Each side of our panel-washing robot carries a flat radio antenna on its shoulder, and it needs something to sit on. The antenna is 58 square, 13 high and 45 g, with an adhesive base and a 3 mm lead from the middle of its underside.

Measure outward from the hull's flat side wall (3 mm aluminium, welded construction) and down from the underside of the removable shell. The antenna's base lies at height 0, centred 48 out, in a 60 square opening of the shell. The shell must lift off without disturbing it. A rubber belt runs 25 below, from 19 out. Wet, outdoors, with some vibration. 600 a year.

With 45 g to carry, stiffness in handling matters more than strength. A single-bend angle of 3 mm 5052 does it: lasered, folded once, and welded to the hull, so no screw has to pierce the wet side.

The top leg reaches 72 out and is 50 long. That supports the adhesive base from its inner edge at 19 almost to its outer edge at 77, and the shelf ends 4 short of the antenna in front and behind. The other leg runs 30 down the hull, which gives the weld some height; it is only 3 thick there and stays well inboard of the belt.

A 10 mm hole under the antenna's centre lets the lead drop straight through. The inside bend is R4, and the two outer corners are rounded R6 for hands that reach in when the shell is off.

CAD program (CadQuery, mm):

```python
"""Antenna shelf."""

import cadquery as cq

HULL_X = 162
PUCK_SHELF = (3, 72, 50)
SHOULDER_LEG = 30
PUCK_X = 210

size = PUCK_SHELF
d = 10
spots = [(PUCK_X, 0)]

t, reach, length = size
inside = t + 1  # bend's inside radius
bend = inside + t

angle = (
    cq.Workplane("XZ")
    .moveTo(reach, 0)
    .lineTo(bend, 0)
    .tangentArcPoint((0, -bend), relative=False)
    .lineTo(0, -SHOULDER_LEG)
    .lineTo(t, -SHOULDER_LEG)
    .lineTo(t, -bend)
    .tangentArcPoint((bend, -t), relative=False)
    .lineTo(reach, -t)
    .close()
    .extrude(length / 2, both=True)
    .edges("|Z and >X")
    .fillet(6)
    .copyWorkplane(cq.Workplane("XY"))
    .pushPoints([(x - HULL_X, y) for x, y in spots])
    .hole(d, t)
)

result = angle
```
